This is the lower half of the display terminal on a precision balance, 2,000 a year. It hangs on the base's front wall. Measure forward from that wall, sideways from the terminal's middle, up from the bench.

- Wall: 1° draft; M4 threads at ±45, 32 and 47 up; 17 mm cable hole 38 up. The housing's drip lip ends above it, flush, at 61 up. A foot wheel turns below; stay 13 mm up.
- Bezel: 198 x 119 mm, 6 mm corners, from 13 to 132 forward. Its lower edge slopes 14°, falling forward, and is 52 up at mid-depth. Posts for 2.9 mm screws at ±70, 28 and 110 forward, end 6.5 mm below that edge.
- Board: underside 31.5 up, holes at ±30, 61 and 91 forward. Its beeper is 19 left, 79 forward.

Keys are pressed with 1.5 N. Spills run down the wall, and users wipe with 70% ethanol.

A closed, wipeable shell with this many bosses is a moulding. PBT-GF30 stands ethanol, and its glass fibre keeps the overhang stiff. The load is small: a key press gives 1.5 N x 132 mm = 0.2 N m, and the terminal's own weight, about 4 N at 60 mm, gives 0.24 N m. Together that is 0.44 N m, or 29 N over screw rows 15 mm apart.

The mould parts along the sloped seam. Walls are about 2.5 mm. A neck bridges the 13 mm to the base and ends in the wall's own draft, so it bears flat. Its roof stays over 2 mm below the drip lip. A slide forms the neck's hollow, with four bosses for M4 screws driven from inside the terminal.

The cable runs through a 16 mm spigot that reaches 6.5 mm into the base. Most liquid in a bare joint runs round it, but the 0.5 mm gap between spigot and hole is open, and the neck's roof falls 2° toward the wall, which is the slide's draft, and feeds the joint. Without a seal, spills can creep into the base. So the joint is sealed: before the terminal is screwed on, a 2 mm bead of neutral-cure silicone sealant goes on the neck's end face, along the top and both sides. The screws press it to a film, and what squeezes out is wiped off. The bottom stays open to drain, 12 mm below the cable hole. Whoever takes the terminal off must cut the bead and lay a new one.

A tongue 1.8 mm high on the rim fits inside the bezel. The bezel's screws enter through 6.8 mm wells from below, so the top has no screw holes to leak. The seven 2.2 mm sound holes under the beeper also face down. Four posts carry the board.

The model, in build123d:

```python
"""Terminal shell. The origin is on the bench under the middle of the balance, and forward is -Y: the terminal's middle is at X = -69, the base's front wall at Y = -124."""

from math import cos, radians, sin, tan
from build123d import *

BASE_W = 248
BASE_DRAFT = 1
BASE_Z = 14
RIM_Z = 66
SKIN = 2.5
TERMINAL_X, TERMINAL_W, TERMINAL_FRONT, TERMINAL_BACK, TERMINAL_R = -69, 198, -256, -137, 6
PANEL_Z, SLOPE, SEAM, SLAB = 59.5, 14, 7.5, 18
WEDGE_W, WEDGE_FRONT, WEDGE_NOSE_Z = 173, -248, 22.5
NECK_Z, MOUNT_X, MOUNT_Z, SPIGOT_Z, SPIGOT_D = 59, 45, (32, 47), 38, 16
WELL_X = 70
WELL_Y = (-234, -152)
WELL_DROP = 14
PANEL_BOARD_AT = (TERMINAL_X, -200, 31.5)
PANEL_BOARD_PITCH = (60, 30)
BEEPER_AT, SOUND_CIRCLE = (-88, -203), 8
SIDES = (-1, 1)
UP = (0, 0, 1)
DOWN = (0, 0, -1)
FRONT = (0, -1, 0)
BACK = (0, 1, 0)
RIGHT = (1, 0, 0)


def corners(x, y, about=(0, 0)):
    return [(about[0] + i * x, about[1] + j * y) for i in SIDES for j in SIDES]


def ring_of(d, angles):
    return [(d / 2 * cos(radians(a)), d / 2 * sin(radians(a))) for a in angles]


def panel(drop):
    """The plane that lies so far under the terminal's sloped face."""
    return Plane((TERMINAL_X, TERMINAL_Y, PANEL_Z - drop), RIGHT, (0, -sin(radians(SLOPE)), cos(radians(SLOPE))))


def panel_z(y):
    return PANEL_Z + (y - TERMINAL_Y) * tan(radians(SLOPE))


def floor_z(y):
    """The terminal's underside rises toward the front."""
    return WEDGE_NOSE_Z - (y - WEDGE_FRONT) * RISE


RISE = (WEDGE_NOSE_Z - BASE_Z) / (-BASE_W / 2 - WEDGE_FRONT)
TERMINAL_Y = (TERMINAL_FRONT + TERMINAL_BACK) / 2
TERMINAL_H = (TERMINAL_BACK - TERMINAL_FRONT) / cos(radians(SLOPE))
BASE_FRONT = Plane((0, -BASE_W / 2, RIM_Z), RIGHT, (0, cos(radians(BASE_DRAFT)), sin(radians(BASE_DRAFT))))
PANEL_BOARD_SCREWS = corners(PANEL_BOARD_PITCH[0] / 2, PANEL_BOARD_PITCH[1] / 2, PANEL_BOARD_AT)
MOUNTS = [(TERMINAL_X + s * MOUNT_X, z) for s in SIDES for z in MOUNT_Z]
WELLS = [(TERMINAL_X + s * WELL_X, y) for s in SIDES for y in WELL_Y]


def block(x, y, length, width, radius, z0, z1, draft, mode=Mode.ADD):
    with BuildSketch(Plane((x, y, z0), RIGHT, (0, 0, z1 - z0))) as outline:
        RectangleRounded(length, width, radius)
    extrude(outline.sketch, abs(z1 - z0), taper=draft, mode=mode)


def post(places, tip_d, z0, z1, draft, mode=Mode.ADD):
    root_d = tip_d + 2 * abs(z1 - z0) * tan(radians(draft))
    with Locations(*[seat((x, y, z0), (0, 0, z1 - z0)) for x, y in places]):
        Cone(root_d / 2, tip_d / 2, abs(z1 - z0), align=ON_END, mode=mode)


def drill(points, way, d, depth):
    with Locations(*[seat(p, way) for p in points]):
        Cylinder(d / 2, depth, align=ON_END, mode=Mode.SUBTRACT)


def seat(point, way=UP):
    return Plane(point, z_dir=way).location


ON_END = (Align.CENTER, Align.CENTER, Align.MIN)


def slab(*levels, size=(TERMINAL_W, TERMINAL_H, TERMINAL_R), up=0, mode=Mode.ADD):
    """A sloped slab with upright sides; each level is (how far under the panel, how far inside the outline)."""
    sections = []
    for drop, inset in levels:
        with BuildSketch(panel(drop)) as section:
            with Locations((0, up)):
                RectangleRounded(size[0] - 2 * inset, size[1] - 2 * inset, size[2] - inset)
        sections.append(section.sketch)
    loft(sections, ruled=True, mode=mode)


def under_panel(part, drop):
    """The edges that lie so far under the panel."""
    return [e for e in part.edges() if all(abs(panel_z((e @ t).Y) - (e @ t).Z - drop) < 1e-3 for t in (0, 0.5, 1))]


def wedge(inset, back):
    """The form under the terminal's slab, from its front to y = back."""
    front = WEDGE_FRONT + inset
    with BuildPart() as form:
        block(TERMINAL_X, (front + back) / 2, WEDGE_W - 2 * inset, back - front, 5 - inset, NECK_Z, 0, 1)
        split(bisect_by=Plane((0, WEDGE_FRONT, WEDGE_NOSE_Z + inset), RIGHT, (0, RISE, 1)), keep=Keep.TOP)
        fillet(form.faces().sort_by(Axis.Z)[0].edges(), 3.5 - inset)
        split(bisect_by=panel(SLAB - SKIN - inset), keep=Keep.BOTTOM)
        split(bisect_by=Plane((0, TERMINAL_BACK, NECK_Z - 0.3), RIGHT, (0, tan(radians(2)), 1)), keep=Keep.BOTTOM)
    return form.part


def neck_hollow():
    """The neck is hollow from behind, round four screw bosses and the cable's spigot."""
    rear = Plane((TERMINAL_X, 8 - BASE_W / 2, 0), RIGHT, FRONT)
    low, high, depth = BASE_Z + SKIN + 0.4, NECK_Z - SKIN - 0.3, 8 - BASE_W / 2 - TERMINAL_BACK
    with BuildPart() as hollow:
        with BuildSketch(rear):
            with Locations((0, (low + high) / 2)):
                RectangleRounded(WEDGE_W - 2 * SKIN - 1, high - low, 2)
        extrude(amount=depth, taper=1)
        with Locations(*[seat((x, TERMINAL_BACK, z), BACK) for x, z in MOUNTS]):
            Cone(4.8, 4.4, depth, align=ON_END, mode=Mode.SUBTRACT)
    return hollow.part


def neck_holes():
    with BuildPart() as holes:
        with Locations(*[seat((x, TERMINAL_BACK - 4, z), BACK) for x, z in MOUNTS]):
            Cone(2.2, 2.45, 26, align=ON_END)
        with Locations(seat((TERMINAL_X, TERMINAL_BACK - 4, SPIGOT_Z), BACK)):
            Cone(SPIGOT_D / 2 - 2, SPIGOT_D / 2 - 1.7, 26, align=ON_END)
    return holes.part


with BuildPart() as shell:
    slab((SEAM, 0), (SLAB, 0.25))
    fillet(under_panel(shell, SLAB), 2)
    add(wedge(0, 20 - BASE_W / 2))
    # The neck's end face is sealed to the base with silicone along its top and sides; the bottom drains
    split(bisect_by=BASE_FRONT, keep=Keep.BOTTOM)
    slab((SEAM, 1.4), (SEAM - 1.8, 1.45))
    slab((SEAM - 2, SKIN - 0.05), (SLAB - SKIN, SKIN + 0.2), mode=Mode.SUBTRACT)
    add(wedge(SKIN, TERMINAL_BACK - SKIN), mode=Mode.SUBTRACT)
    add(neck_hollow(), mode=Mode.SUBTRACT)
    with Locations(seat((TERMINAL_X, TERMINAL_BACK, SPIGOT_Z), BACK)):
        Cone(SPIGOT_D / 2 + 0.2, SPIGOT_D / 2 - 0.1, 20, align=ON_END)
    add(neck_holes(), mode=Mode.SUBTRACT)
    # Bosses for the board, and wells for the screws that hold the bezel
    for x, y in PANEL_BOARD_SCREWS:
        post([(x, y)], 6, floor_z(y) + 1, PANEL_BOARD_AT[2], 1)
    post(PANEL_BOARD_SCREWS, 2.3, PANEL_BOARD_AT[2], PANEL_BOARD_AT[2] - 8.6, 0.5, Mode.SUBTRACT)
    # Holes under the beeper
    drill([(BEEPER_AT[0] + x, BEEPER_AT[1] + y, BASE_Z) for x, y in [(0, 0), *ring_of(SOUND_CIRCLE, range(0, 360, 60))]], UP, 2.2, 10)
    for x, y in WELLS:
        top, floor = panel_z(y) - WELL_DROP, floor_z(y)
        post([(x, y)], 10.5, floor + 1, top, 1)
        post([(x, y)], 6.8, floor - 1, top - SKIN, 1, Mode.SUBTRACT)
        drill([(x, y, top)], DOWN, 3.3, SKIN)

result = shell.part
```
